Two rows of 8 mm balls carry the table of a pneumatic slide. This part is the fixed track between them. Datum: x back from the housing's front face, y from the centre plane, z from the seat on the housing.

- Ball centres at y = ±12, z = 6.5. The opposite tracks start at y = ±13.5. Load comes from above, below and the side, up to 1,300 N on one ball.
- Housing, 162 mm long: M5 threads at x = 17, 49, 89, 129; 4 mm dowels at x = 39 and 139.
- M6 screw heads, 10 mm across, must pass through at x = 29, 69 and 109.
- A 1.5 mm plate for each row is screwed to the front end with M3, at y = ±4.2, z = 6.5. It may not stand ahead of x = 0.
- The moving table passes at z = 13.
- 1,500 a year, in oily air.

Point contact at 1,300 N calls for bearing steel, so I take 100Cr6. It is milled soft, hardened right through to about 60 HRC, then ground on seat and tracks.

Each track is a gothic arch of 4.3 mm radius that touches the ball at 45°, so the two rows together carry load in every direction across the rail. A 1.5 mm wide relief at the bottom keeps the grinding wheel off the root.

The rail is 21 mm wide, which leaves 1.5 mm from its face to the ball centres. It also leaves 2.1 mm of steel between the 11 mm screw passages and the reliefs. It is 12 mm high, 1 mm clear of the table, and 158 mm long from x = 1.5, so the end plates finish level with x = 0.

Steel grows in the quench, so the rear dowel hole is a 5 mm slot. The counterbores have 0.5 mm corner radii against quench cracks and sink the M5 heads by 0.5 mm.

CAD program (CadQuery, mm):

```python
"""Centre rail. Its seat is z = 0; x is the housing's."""

from math import isclose, radians, sqrt, tan
import cadquery as cq

LEAD = 0.3  # lead-in of seats
QUENCH_R = 0.5  # inside corners of hardened pieces
TAP_DRILL = {3: 2.5, 4: 3.3, 5: 4.2, 6: 5, 8: 6.8}
CLEARANCE = {3: 3.4, 4: 4.5, 5: 5.5, 6: 7}
RUN_OUT = 3  # drilled beyond a blind thread or reamed hole
MOUNT_X = [29 + 40 * k for k in range(3)]
ACCESS_D = 11
DOWEL_SLIP = 4.03
RAIL_L = 158
RAIL_H = 12
CENTRE_W = 21
RAIL_GAP = 3
CENTRE_FRONT = 1.5
BALL_D = 8
BALL_PRELOAD = 0.004  # by which the preload screws press the tracks onto the balls: 60 N a contact
TRACK_H = 6.5  # from a rail's seat to the balls' centres
BALL_Y = (CENTRE_W + RAIL_GAP) / 2
ARCH_R = 4.3
ARCH_OFF = (ARCH_R - (BALL_D - BALL_PRELOAD) / 2) / sqrt(2)  # a flank's centre from the ball's, each way, for contact at 45 degrees
RELIEF_W, RELIEF_DEEP = 1.5, 2.9
CENTRE_SCREW_X, CENTRE_DOWEL_X = [17, 49, 89, 129], [39, 139]
DOWEL_SLOT = 5  # the centre rail's rear dowel hole is oblong, as the rail grows in the quench
CENTRE_SINK_D = 10
CENTRE_SCREW_SUNK = 5.5
END_SCREW_OFF = 7.8
END_THREAD = 6
CENTRE_END_Y = [way * (BALL_Y - END_SCREW_OFF) for way in (-1, 1)]


def tapped(size, depth):
    """A blind metric thread along +x from the origin, ending in the point of a 140 degree drill."""
    drill_r = TAP_DRILL[size] / 2
    drilled = depth + RUN_OUT
    return (
        cq.Workplane("XY")
        .polyline([
            (0, 0),
            (0, size / 2),
            (depth, size / 2),
            (depth, drill_r),
            (drilled, drill_r),
            (drilled + drill_r / tan(radians(70)), 0),
        ])
        .close()
        .revolve(360, (0, 0), (1, 0))
    )


def track(x, face_y, inward):
    """A gothic arch ball track with its grinding relief, along a rail."""
    plane = cq.Workplane("YZ", origin=(x, 0, 0))
    arch_y = face_y - inward * (RAIL_GAP / 2 + ARCH_OFF)
    lower, upper = [
        plane.moveTo(arch_y, TRACK_H + side * ARCH_OFF).circle(ARCH_R).extrude(RAIL_L)
        for side in (-1, 1)
    ]
    relief = plane.moveTo(face_y, TRACK_H).slot2D(2 * RELIEF_DEEP, RELIEF_W).extrude(RAIL_L)
    return lower.intersect(upper).union(relief)


rail = cq.Workplane("XY", origin=(CENTRE_FRONT, 0, 0)).box(
    RAIL_L, CENTRE_W, RAIL_H, centered=(False, True, False)
)
for way in (-1, 1):
    rail = rail.cut(track(CENTRE_FRONT, way * CENTRE_W / 2, -way))

rail = (
    rail.faces(">Z")
    .workplane(origin=(0, 0, 0))
    .pushPoints([(x, 0) for x in MOUNT_X])
    .hole(ACCESS_D)
    .pushPoints([(x, 0) for x in CENTRE_SCREW_X])
    .cboreHole(CLEARANCE[5], CENTRE_SINK_D, CENTRE_SCREW_SUNK)
)
rail = (
    rail.edges("%CIRCLE")
    .filter(
        lambda edge: isclose(edge.radius(), CENTRE_SINK_D / 2)
        and abs(edge.Center().z - (RAIL_H - CENTRE_SCREW_SUNK)) < 0.01
    )
    .fillet(QUENCH_R)
)

rail = (
    rail.faces(">Z")
    .workplane(origin=(0, 0, 0))
    .moveTo(CENTRE_DOWEL_X[0], 0)
    .hole(DOWEL_SLIP)
    .moveTo(CENTRE_DOWEL_X[1], 0)
    .slot2D(DOWEL_SLOT, DOWEL_SLIP)
    .cutThruAll()
)
rail = (
    rail.faces("<Z")
    .edges()
    .filter(
        lambda edge: abs(edge.Center().y) < DOWEL_SLOT / 2
        and any(abs(edge.Center().x - x) < DOWEL_SLOT / 2 for x in CENTRE_DOWEL_X)
    )
    .chamfer(LEAD)
)

for y in CENTRE_END_Y:
    rail = rail.cut(tapped(3, END_THREAD).translate((CENTRE_FRONT, y, TRACK_H)))

result = rail
```
